This part joins three crank pins to the tray of an orbital shaker and circles with them on a 12.5 mm radius. Heights are from the pins' shoulders.
- Pins: 120° apart on a 130 mm radius, one at the back. Each has a 6203 bearing (40 × 12 mm) at 0 to 12 mm, with a circlip fitted above it.
- Tray: screwed down with M5 at x, y = ±125 mm, height 24.5 mm.
- A fixed cover lies between, underside at 20.3 mm, with a 56 mm hole under each tray screw.
- Crank flanges turn 8 mm below the shoulders.
- The motor limits the left side to 155 mm from the centre.
- Load: 223 N on the tray; 10.8 kg × 34.3 m/s² = 370 N sideways at 500 rpm. An off-centre load may lift one corner.
- Moving mass must be balanced, so keep it low.
- The housing below is cast iron; both may warm by 40 K.
- 400 a year.

Cast iron is heavy for a moving part, but the pins' centres must match an iron housing when warm. Over 225 mm and 40 K, aluminium would differ by 0.11 mm. The weight is saved in the shape: an 11 mm thick frame with a large window, which removes about 40,700 mm² × 11 mm × 7.2 g/cm³ = 3.2 kg.

Sand casting forms frame, bosses and posts together, with 2° draft. The seats are then bored from below to 39.99 mm, a press fit, since the load turns round the outer rings. Each bore ends at a 3 mm lip, which rests the weight on the ring. A circlip groove under the bearing takes the pull when a corner lifts. The lip's 33 mm opening gives access to the pin's circlip.

Four posts rise through the cover to the tray. They are 20 mm at the root and sweep at most 20 + 25 = 45 mm in the 56 mm holes. Their M5 threads are 17 mm deep.

CAD program (build123d, mm):

```python
"""Carrier. Of the same iron as the housing, so that the cranks' centres stay matched when the chamber is warm.

The underside lies at z = 0, 6 mm below the pins' shoulders; constants that end in _Z are heights above the bench."""

from math import cos, radians, sin, tan
from build123d import *

CRANK_CIRCLE = 130
RACE = 40
RING = 12
PRESS = 0.01
PIN_BEARING_Z = 116
SEAT_RELIEF = 33
LEAD_IN = 0.6
BORE_GROOVE = (42.5, 1.85)
SLEEVE_D = 58
CAST_DRAFT = 2
CARRIER_Z = 110
BAR_T = 11
BOSS_H = 21
POST = 125
POST_D = 20
POST_THREAD = 17
GATE_LAND, TOOLING_D = 164, 6.6  # the castings' gates are milled off flat
CARRIER_RIM, CARRIER_WINDOW = [(148, -142, 17), (148, 141, 17)], [(76, -110, 10), (76, -40, 10), (109, -20, 10), (109, 110, 10)]
TRAY_Z = 144
DIMPLE_H = 3.5
UP = (0, 0, 1)
BASED = (Align.CENTER, Align.CENTER, Align.MIN)
CUT = Mode.SUBTRACT
SIDES = (-1, 1)


def polar(radius, *angles):
    return [(radius * cos(radians(a)), radius * sin(radians(a))) for a in angles]


def four(x, y):
    return [(i * x, j * y) for i in SIDES for j in SIDES]


def facing(point, way):
    return Plane(point, z_dir=way).location


CRANKS = polar(CRANK_CIRCLE, 90, 210, 330)
POSTS = four(POST, POST)
CARRIER_TOOLING = [(-128, 30), (128, 30), (0, -126)]


def outline(*corners):
    """A polygon; a third number at a corner is its radius."""
    with BuildSketch() as s:
        Polygon(*[c[:2] for c in corners], align=None)
        for x, y, radius in [c for c in corners if c[2:]]:
            fillet(s.vertices().sort_by_distance((x, y, 0))[0], radius)
    return s.sketch


def holes(plane, points, d, depth=8):
    with Locations(plane), Locations(*points):
        Hole(d / 2, depth)


def across(y):
    """The plane at y, with the product's x and z as its axes."""
    return Plane.XZ.offset(-y)


def root_edges(part, z):
    """The circles where bosses rise from a casting's web."""
    return [e for e in part.edges().filter_by(GeomType.CIRCLE) if e.is_closed and abs(e.center().Z - z) < 0.01]


def lead_in(z, way):
    """Chamfers the mouths of the three bearing seats, which lie at z and run the given way."""
    with Locations(*[facing((x, y, z), way) for x, y in CRANKS]):
        Cone((RACE - PRESS) / 2 + LEAD_IN, (RACE - PRESS) / 2, LEAD_IN / tan(radians(30)), align=BASED, mode=CUT)


def carrier_casting(stock=0):
    with BuildPart() as p:
        with BuildSketch():
            for side, peak, mode in ((CARRIER_RIM, CRANK_CIRCLE + 37, Mode.ADD), (CARRIER_WINDOW, CRANK_CIRCLE - 38, CUT)):
                add(outline(*side, (0, peak, 40), *[(-x, y, r) for x, y, r in side[::-1]]), mode=mode)
        extrude(amount=BAR_T, taper=CAST_DRAFT)
        for places, d, height in ((CRANKS, SLEEVE_D, BOSS_H), (POSTS, POST_D, TRAY_Z - DIMPLE_H - CARRIER_Z + stock)):
            with BuildSketch(Plane.XY.offset(BAR_T)), Locations(*places):
                Circle(d / 2)
            extrude(amount=height - BAR_T, taper=CAST_DRAFT)
        fillet(root_edges(p, BAR_T), 4)
    return p.part


seat = PIN_BEARING_Z - CARRIER_Z
with BuildPart() as p:
    add(carrier_casting())
    split(bisect_by=across(GATE_LAND))
    holes(Plane.XY.offset(TRAY_Z - DIMPLE_H - CARRIER_Z), POSTS, 5, POST_THREAD)
    holes(Plane.XY.offset(TRAY_Z - DIMPLE_H - CARRIER_Z), POSTS, 4.2, POST_THREAD + 3.2)
    holes(Plane.XY, CARRIER_TOOLING, TOOLING_D, 50)
    holes(Plane.XY, CRANKS, SEAT_RELIEF, 50)
    for z, d, depth in ((0, RACE - PRESS, seat + RING), (seat - BORE_GROOVE[1], *BORE_GROOVE)):
        with Locations(*[(x, y, z) for x, y in CRANKS]):
            Cylinder(d / 2, depth, align=BASED, mode=CUT)
    lead_in(0, UP)

result = p.part
```
